We need the seat that a roof hatch closes on, over the battery bay of a small camera aircraft. Stations run back from the nose, heights up from the ground.

- The roof is a 1.6 mm formed shell, curved both ways. Its opening runs from station 115 to 372, above height 266. It is about 100 mm wide at the front and 175 at the rear.
- A plywood frame stands across the fuselage with its front face at station 372.
- The hatch is 1.6 mm thick and must lie flush with the roof. Between it and the seat goes foam tape, 2 mm free and 1.5 mm when closed.
- A 24 mm wide tongue on the hatch hooks under the seat's front edge. A screw behind holds the rear, in a 24 mm wide lug on the frame that reaches under the middle of the seat's rear edge.
- A battery 92 mm wide and 207 long, lying from station 144, must pass through.

Loads are the foam's squeeze and a hand on the rim. It must keep out a shower. 100 a year.

The seat has to follow a doubly curved roof closely, so that the foam is squeezed evenly. At 100 a year that suits sintered PA12, which needs no tool.

One ring does two jobs. Its outer part laps about 5 mm under the roof at the front and sides and is bonded there. At the rear it ends 0.1 mm short of the frame, and is glued to it over its full width when the roof goes on. A 3 mm fillet of glue, laid through the opening, runs under the lip on each side of the screw's lug, and there is glue on the lug itself, which lies 0.1 mm below the lip. The gap lies behind the foam: left open, it would let a shower run through into the bay, and the rear lip, 1.4 mm thick, would cross some 175 mm unbonded, with only the screw's lug under its middle, and give under a hand. Inside the opening a lip lies 3.1 mm below the outer surface: 1.6 for the hatch and 1.5 for the squeezed foam. The lip is 1.4 mm thick.

The lip is 6 mm wide at the ends and 4.5 at the sides, where it takes width from the battery's way. Its side edges stand square to the skin, so they end bluntly and not in a feather edge that would chip. Below the lap the ring ends in a square edge 1.4 mm high, for the same reason. The front lip is left plain for the tongue to hook under.

CAD program (build123d, mm):

```python
"""Battery hatch seat, in its place on the aircraft.

x runs to the right, y forward from the nose and z up from the ground, so y = -station.
"""

import math
from bisect import bisect
from functools import cache
from itertools import accumulate
from build123d import *

RIGHT, LEFT = UPPER, LOWER = 1, -1
FIT = 0.1  # gap to the frame, for glue; the front lap is shorter by as much
PRINT_WALL = 1.4
AXIS_Z = 210
HULL = ((0, 0, 0, 0, 2.2), (10, 28, 20, 20, 2.2), (40, 50, 35.5, 39, 2.2), (80, 67.5, 47.5, 56, 2.3), (120, 78, 57, 69, 2.4), (170, 86, 66, 82, 2.5),
        (240, 92, 75, 95, 2.6), (340, 96, 80, 105, 2.6), (440, 97, 80, 108, 2.6), (550, 95, 77, 105, 2.6), (630, 89, 72, 98, 2.5), (700, 79, 65, 87, 2.4),
        (790, 63, 55, 70, 2.3), (900, 50, 45, 53, 2.2), (1000, 42, 39.5, 42.5, 2.1), (1100, 37.5, 37, 37.5, 2), (1308, 35, 35, 35, 2))
HULL_WALL = 1.6
HULL_GAP = 0.18  # glue line on the shells' free side
DRAFT = 1.5  # of the shells, from their parting
BATTERY_HATCH = (115, 372, 266)
SEAT_LAP, SEAT_LIP, GASKET = 5, (6, 4.5), (2, 1.5)  # a hatch's seat under the roof; its lip at the ends and, along the skin, at the sides; the gasket free and squeezed
LEAN = math.tan(math.radians(DRAFT))


def block(x0, x1, y0, y1, z0, z1):
    return Solid.make_box(abs(x1 - x0), abs(y1 - y0), abs(z1 - z0), Plane((min(x0, x1), min(y0, y1), min(z0, z1))))


def steps(a, b, count):
    return [a + (b - a) * k / count for k in range(count + 1)]


@cache
def fair(rows, k):
    """Column k of the rows as a fair curve of the station. It runs on the station's root, which rounds the nose."""
    t, v = [math.sqrt(r[0]) for r in rows], [r[k] for r in rows]
    h = [b - a for a, b in zip(t, t[1:])]
    rate = [(b - a) / w for a, b, w in zip(v, v[1:], h)]
    slope = [rate[0], *(3 * (g + w) / ((2 * w + g) / p + (w + 2 * g) / q) if p * q > 0 else 0 for p, q, g, w in zip(rate, rate[1:], h, h[1:])), rate[-1]]

    def curve(s):
        u = math.sqrt(max(s, 0))
        if u >= t[-1]:
            return v[-1] + slope[-1] * (u - t[-1])
        i = bisect(t, u) - 1
        f = (u - t[i]) / h[i]
        return (1 + 2 * f) * (1 - f) ** 2 * v[i] + f * (1 - f) ** 2 * h[i] * slope[i] + f * f * (3 - 2 * f) * v[i + 1] + f * f * (f - 1) * h[i] * slope[i + 1]
    return curve


def girth(s, inset=0, rows=HULL):
    """Half width, depth, height and fullness at a station, of the surface that lies inset inside the body."""
    pick = min if inset > 0 else max
    turns = [math.radians(a) for a in range(-88, 89, 2)] if inset else [0]
    return (*(pick(fair(rows, k)(s + inset * math.sin(a)) - inset * math.cos(a) for a in turns) for k in (1, 2, 3)), fair(rows, 4)(s))


def arch(size, side, lean=LEAN, count=16):
    """Points (x, z) of the upper or lower half of a section, from right to left."""
    half, high, n = size[0], size[2 if side > 0 else 1], size[3]
    out = []
    for a in steps(0, math.pi, count):
        r = (abs(math.cos(a)) ** n + abs(math.sin(a)) ** n) ** (-1 / n)
        z = high * r * math.sin(a)
        out.append(((half - lean * z) * r * math.cos(a), side * z))
    return out


def beam(s, z, inset=0):
    """Half width of the fuselage at a station and a height."""
    half, down, up, n = girth(s, inset)
    rise = abs(z - AXIS_Z)
    return (half - LEAN * rise) * (1 - (rise / (up if z > AXIS_Z else down)) ** n) ** (1 / n)


def curve_through(points):
    return Edge.make_spline(points, parameters=list(range(len(points))))


def closed(edges, *corners):
    """A wire of the edges, shut by straight lines through the corners."""
    points = [edges[-1] @ 1, *corners, edges[0] @ 0]
    return Wire([*edges, *(Edge.make_line(a, b) for a, b in zip(points, points[1:]))])


def stations(s0, s1, inset=0, rows=HULL):
    """Where a body's sections lie: evenly round the nose, and closer toward a cut end, which keeps it fair."""
    s0, start = max(s0, inset + 0.2), math.pi / 2 * (s0 < 5)
    fine = [t * t for t in steps(math.sqrt(s0), math.sqrt(s1), 300)]
    run = [0, *accumulate(math.hypot(b - a, 2 * (fair(rows, 1)(b - inset) - fair(rows, 1)(a - inset))) for a, b in zip(fine, fine[1:]))]
    for a in steps(start, math.pi, max(round(run[-1] / (16 if rows is HULL else 5)), 5)):
        length = run[-1] * (math.cos(start) - math.cos(a)) / (math.cos(start) + 1)
        i = min(bisect(run, length), 300) - 1
        yield fine[i] + (fine[i + 1] - fine[i]) * (length - run[i]) / (run[i + 1] - run[i])


@cache
def hull(side, inset, s0, s1, past=False, rows=HULL, rim=0):
    """The upper or lower half of a body between two stations. It stops rim short of the parting, or runs on past it with its draft."""
    z0, lean = (AXIS_Z, LEAN) if rows is HULL else (0, 0)
    wires = []
    for s in stations(s0, s1, inset, rows):
        half, down, up, n = girth(s, inset, rows)
        points = arch((half, down - rim, up - rim, n), side, lean)
        if past:
            x, z = half + lean * abs(points[1][1]), -points[1][1]
            points = [(x, z), *points, (-x, z)]
        wires.append(closed([curve_through([Vector(x, -s, z0 + side * rim + z) for x, z in points])]))
    return Solid.make_loft(wires)


ROOM = HULL_WALL + HULL_GAP
SEAT_IN = HULL_WALL + GASKET[1]  # from the outside to a hatch seat's lip


def waterline(s0, s1, z, inset):
    """The fuselage's plan at a height, between two stations, as an upright prism."""
    edge = [Vector(beam(s, z, inset), -s, AXIS_Z) for s in steps(s0, s1, 16)]
    right, left = curve_through(edge), curve_through([Vector(-p.X, p.Y, p.Z) for p in edge[::-1]])
    return Solid.extrude(Face(closed([right, Edge.make_line(right @ 1, left @ 0), left])), (0, 0, 120))


def hatch_way(hatch):
    """The opening that a hatch's seat leaves. Its sides stand square to the skin, so that the lips end bluntly."""
    front, rear, sill = hatch
    wires = []
    for s in steps(front + SEAT_LIP[0], rear - SEAT_LIP[0], 16):
        foot, above = (Vector(beam(s, z, SEAT_IN), -s, z) for z in (sill, sill + 1))
        along = (above - foot).normalized()
        inner, outer = (foot + along * SEAT_LIP[1] + Vector(along.Z, 0, -along.X) * k * SEAT_LAP for k in (-1, 1))
        right = [inner, outer, Vector(outer.X, -s, AXIS_Z + 120)]
        wires.append(Wire.make_polygon([*right, *(Vector(-p.X, p.Y, p.Z) for p in right[::-1])]))
    return Solid.make_loft(wires)


def roof_over(hatch, inset):
    return hull(UPPER, inset, hatch[0] - 20, hatch[1] + 15)


hatch = BATTERY_HATCH

front, rear, sill = hatch
with BuildPart() as part:
    add(block(-120, 120, SEAT_LAP - FIT - front, FIT - rear, sill - SEAT_LAP - PRINT_WALL, sill + 100))
    add(waterline(front - 2 * SEAT_LAP, rear + SEAT_LAP, sill - SEAT_LAP, ROOM), mode=Mode.INTERSECT)
    add(roof_over(hatch, ROOM), mode=Mode.INTERSECT)
    add(block(-121, 121, -front, -rear, sill, sill + 101).cut(roof_over(hatch, SEAT_IN)), mode=Mode.SUBTRACT)
    add(roof_over(hatch, SEAT_IN + PRINT_WALL), mode=Mode.SUBTRACT)
    add(hatch_way(hatch), mode=Mode.SUBTRACT)

result = part.part
```
